This upright shaft carries a slurry pump's impeller at its lower end and is driven from above. Heights are from the underside of the lower bearing, up positive.

- Lower bearing 6206 (30 × 62 × 16) at 0 to 16, radial only. Upper bearing 7206 B at 40 to 56; it takes the thrust. Both are pushed on from below.
- Lip seal, 28 mm, at −8 to −1. Mechanical seal, 28 mm, at −78 to −36.
- Impeller: bore 24 mm, hub from −126 to −78, keyway for an 8 × 7 key, held by a washer from below.
- Coupling sleeve: bore 25.1 mm, from 59 up, keyway for an 8 × 7 key. The motor's shaft ends at 96.
- Torque 64 N·m at 2,300 rpm; thrust about 2.3 kN down; radial force about 0.45 kN at −120.
- Slurry at the lower end, oil between the seals.
- 40 a year.

Everything but the coupling goes on from below, so the diameters grow upward: 24 mm for the impeller, 28 for the seals, 30 for the bearings. No bearing is then forced over the land that the seals run on.

A 36 mm collar, 3 mm high, hangs the shaft on the upper bearing. The 2.3 kN thrust presses on it with 7 MPa. Above it, a 25 mm end takes the coupling and stops 2 mm short of the motor's shaft.

The radial force bends the 28 mm part beside the lower bearing to about 25 MPa. Torque is worst at the impeller's key seat, where 20 mm of depth remains above the M8 end thread: about 41 MPa. Stainless 304 carries both and doesn't rust under the seals. But at about 200 HB it is too soft for the lip seal, which rubs on it at 3.4 m/s and needs at least 45 HRC and a ground track without turning marks: on the plain steel, the lip would wear a groove and let the oil past. So the land from −12 to −1 is turned to 27.9 mm, hard-chromed and plunge-ground to 28, true to the bearing seats. That leaves 0.05 mm of chrome, harder than 60 HRC and flush with the plain steel below it. Chrome lowers the steel's fatigue strength, but the 25 MPa there leaves ample room. The model below shows the land at its ground size.

The shaft is 219 mm long and turned from both ends, with bearing seats and seal land in one chucking so that they run true. All but the lip seal's land is masked for the chrome, which is ground last, with the shaft clocked on its bearing seats. The key seats are milled, 40 mm long for the impeller and 32 for the coupling.

The part in build123d (millimetres):

```python
"""Pump shaft. z = 0 lies 14 above the underside of the lower bearing."""

import math
from functools import cache
from build123d import *

G14, G12, UNF78, UNF916 = 13.16, 20.96, 22.23, 14.29  # ISO 228 pipe threads G1/4 and G1/2; 7/8-14 and 9/16-18 UNF
PITCH = {3: 0.5, 4: 0.7, 5: 0.8, 6: 1, 8: 1.25, 10: 1.5, 12: 1.75, 16: 2, G14: 1.337, G12: 1.814, UNF78: 1.814, UNF916: 1.411}
END_TAP = (8, 18)
KEY_25 = (8, 7, 4)
PUMP_BEARINGS, PUMP_COLLAR = (-14, 26), (36, 3)  # undersides of the radial and the thrust bearing; diameter and height of the collar that the rotor hangs by
IMPELLER_HUB = (-140, -92)


def polar(r, degrees, about=(0, 0)):
    return (about[0] + r * math.cos(math.radians(degrees)), about[1] + r * math.sin(math.radians(degrees)))


def heading(a, b):
    return math.degrees(math.atan2(b[1] - a[1], b[0] - a[0]))


def beside(a, b, along, left=0):
    """The point so far along the line from a to b, and so far to its left."""
    return polar(left, heading(a, b) + 90, polar(along, heading(a, b), a))


def closed_face(stops):
    """A face whose edge runs from stop to stop; a stop is a point, or the three points of an arc."""
    edges = []
    for here, there in zip(stops, stops[1:] + stops[:1]):
        if len(here) == 3:
            edges.append(Edge.make_three_point_arc(*here))
        if math.dist(here[-1], there[0]) > 1e-6:
            edges.append(Edge.make_line(here[-1], there[0]))
    face = Face(Wire(edges))
    return face if face.normal_at().Z > 0 else -face


def outline(corners):
    """A face through corners (x, y), or (x, y, radius) where they are round."""
    stops = []
    for before, corner, after in zip(corners[-1:] + corners, corners, corners[1:] + corners[:1]):
        p, radius = corner[:2], corner[2] if len(corner) > 2 else 0
        turn = (heading(p, after) - heading(before, p) + 180) % 360 - 180
        back, side = radius * math.tan(math.radians(abs(turn) / 2)), math.copysign(radius, turn)
        start = beside(p, before, back)
        centre = polar(side, heading(before, p) + 90, start)
        stops.append((start, beside(centre, p, radius), beside(p, after, back)) if radius else (p,))
    return closed_face(stops)


def chamfered(section):
    """The corners (r, z) of a turned section, in which (r, z, c) has a chamfer of c."""
    corners = []
    for before, p, after in zip(section[-1:] + section, section, section[1:] + section[:1]):
        corners += [beside(p, before, p[2]), beside(p, after, p[2])] if len(p) > 2 else [p]
    return corners


def half(section):
    """The half section of a turned piece, to revolve about z."""
    return Plane.XZ * outline(chamfered(section))


def drill_point(d):
    return d / 2 / math.tan(math.radians(59))


def core_size(d):
    """The tap drill for a thread."""
    return {8: 6.8, 12: 10.2, G14: 11.8, G12: 19, UNF78: 20.5}.get(d, d - PITCH[d])


class BlindHole(BasePartObject):
    """A drilled hole that ends in the drill's point; with thread=True it is tapped to that depth."""

    def __init__(self, d, depth, thread=False, above=0):
        core, floor = (core_size(d), depth + 2 * PITCH[d]) if thread else (d, depth)
        steps = [(d / 2, -depth), (core / 2, -depth)] if thread else []
        section = [(0, above), (d / 2, above), *steps, (core / 2, -floor), (0, -floor - drill_point(core))]
        super().__init__(Solid.revolve(half(section), 360, Axis.Z), mode=Mode.SUBTRACT)


def facing(at, way, x_way=None):
    """A place whose z points that way."""
    return Plane(origin=at, z_dir=way, x_dir=x_way).location if x_way else Plane(origin=at, z_dir=way).location


BEARINGS = {6204: (20, 47, 14, 28.6), 6206: (30, 62, 16, 40.3), 7206: (30, 62, 16, 42.6), 2205: (25, 52, 18, 32), 2207: (35, 72, 28, 42)}  # bore, outside, width, inner ring
TIGHT = 0.012


@cache
def make_key(size, length):
    """DIN 6885 A, lying along x on z = 0."""
    with BuildPart() as key:
        with BuildSketch():
            SlotOverall(length, size[0])
        extrude(amount=size[1])
    return key.part


def key_seat(d, key, z):
    """The floor of a key's seat in a shaft along z; it faces x."""
    return facing((d / 2 - key[2], 0, z), (1, 0, 0), (0, 0, 1))


IMPELLER_BORE = 24
PUMP_JOURNAL = (BEARINGS[6206][0] + TIGHT) / 2
SEAL_LAND = 28  # under the lip seal, from z = -26 to -15, turned to 27.9, hard-chromed and plunge-ground to this size
MUFF_BORE = 25
LOWER_TOP, UPPER_TOP = (z + BEARINGS[6206][2] for z in PUMP_BEARINGS)
SHAFT_LOW = IMPELLER_HUB[0] + 1
SHAFT_TOP = 80
MUFF_LOW = UPPER_TOP + PUMP_COLLAR[1]
IMPELLER_KEY, MUFF_KEY = (IMPELLER_BORE, -116, 40), (MUFF_BORE, 62.5, 32)  # the shaft's diameter, the key's middle and its length
PUMP_SHAFT = [(0, SHAFT_LOW), (IMPELLER_BORE / 2 - 0.01, SHAFT_LOW, 0.8), (IMPELLER_BORE / 2 - 0.01, IMPELLER_HUB[1]), (SEAL_LAND / 2, IMPELLER_HUB[1], 0.8), (SEAL_LAND / 2, PUMP_BEARINGS[0] - 1),
              (PUMP_JOURNAL, PUMP_BEARINGS[0]), (PUMP_JOURNAL, UPPER_TOP), (PUMP_COLLAR[0] / 2, UPPER_TOP), (PUMP_COLLAR[0] / 2, MUFF_LOW, 0.5),
              (MUFF_BORE / 2 - 0.01, MUFF_LOW), (MUFF_BORE / 2 - 0.01, SHAFT_TOP, 0.8), (0, SHAFT_TOP)]

with BuildPart() as shaft:
    revolve(half(PUMP_SHAFT), Axis.Z)
    for d, z, length in (IMPELLER_KEY, MUFF_KEY):
        with Locations(key_seat(d, KEY_25, z)):
            add(make_key(KEY_25, length), mode=Mode.SUBTRACT)
    with Locations(facing((0, 0, SHAFT_LOW), (0, 0, -1))):
        BlindHole(*END_TAP, thread=True)

result = shaft.part
```
